Please design the ring that holds the sight glass in the front of a vacuum pump's oil case. The user also reads the oil by it, so it must mark the highest and lowest level, 22 mm above and below the glass's centre.

Measure from that centre and from the floor of the round pocket in the case. The pocket is 100.6 mm wide and 8 mm deep. Its floor has four M4 threads, 7.2 mm deep, at ±30.5 mm both ways. An O-ring, 61 mm inside with 2.5 mm cord, lies in a groove 1.6 mm deep in the floor and needs 20% squeeze. On it lies the glass, 68 mm wide and 4 mm thick, and in front of that a fibre gasket, 60 × 68 × 1 mm. The glass must never touch metal at its faces.

A clogged exhaust filter can raise the case to 0.3 bar, and the oil may reach about 80 °C. We need 3,000 a year.

The ring has to clamp brittle glass with a fixed squeeze on its seal, and show two oil levels. It is round, so I turn it from aluminium 6061 and then mill the holes and lines.

The seat is 5.4 mm deep: 4 for the glass, 1 for the gasket, and 0.4 left over. The ring therefore meets the pocket's floor while the glass still stands 0.4 mm off it, and tighter screws cannot load the glass further. With the 1.6 mm groove the O-ring has 2.0 mm, which is 20% squeeze.

The 58 mm window leaves a lip under the whole gasket. Besides the O-ring's squeeze, pressure pushes on it with 0.03 N/mm² × 3,170 mm² = 95 N, little for a lip 2.6 mm thick. The seat is 68.5 mm wide, so the glass drops in freely.

Counterbores 4.2 mm deep sink the 4 mm screw heads. The level marks are V-grooves 0.8 mm wide, cut right across the face at ±22 mm, so they cannot wear off like print.

The part in FreeCAD (millimetres):

```python
"""Sight ring. z = 0 is the outer face. The two lines mark the highest and lowest oil level."""

import FreeCAD as App
import Part
from FreeCAD import Vector

CLEAR = {3: 3.4, 4: 4.5, 5: 5.5, 6: 6.6, 8: 9}


def square(half_x, half_y, x=0, y=0):
    return [(x + i * half_x, y + j * half_y) for i, j in ((-1, -1), (1, -1), (1, 1), (-1, 1))]


def pair(x, y):
    return [(-x, y), (x, y)]


GLASS_T = 4
GLASS_GAP = 0.4
GASKET = (60, 1)
RING_D, RING_T, WINDOW_D, RING_SCREWS, RING_CBORE = 100, 8, 58, square(30.5, 30.5), (7.5, 4.2)
RING_EDGE, LEVEL_LINE, LINE_W = 0.5, 22, 0.8
GLASS_SEAT = 68.5


def bore(shape, z0, spots, d, depth):
    """Holes that go down from z0, or up if depth is negative."""
    way = Vector(0, 0, -1 if depth > 0 else 1)
    return shape.cut([Part.makeCylinder(d / 2, abs(depth), Vector(x, y, z0), way) for x, y in spots])


ring = Part.makeCylinder(RING_D / 2, RING_T)
ring = bore(ring, 0, [(0, 0)], WINDOW_D, -RING_T)
ring = ring.makeChamfer(RING_EDGE, [e for e in ring.Edges if abs(e.CenterOfMass.z) < 1e-4])
ring = bore(ring, RING_T, [(0, 0)], GLASS_SEAT, GLASS_T + GASKET[1] + GLASS_GAP)
ring = bore(ring, 0, RING_SCREWS, CLEAR[4], -RING_T)
ring = bore(ring, 0, RING_SCREWS, RING_CBORE[0], -RING_CBORE[1])
for y, z in pair(LEVEL_LINE, 0):
    r = LINE_W / 2
    corners = [(y + r, z), (y, z + r), (y - r, z), (y, z - r), (y + r, z)]
    profile = Part.Face(Part.makePolygon([Vector(-RING_D, v, w) for v, w in corners]))
    ring = ring.cut(profile.extrude(Vector(2 * RING_D, 0, 0)))

result = ring.removeSplitter()
Part.show(result)
```
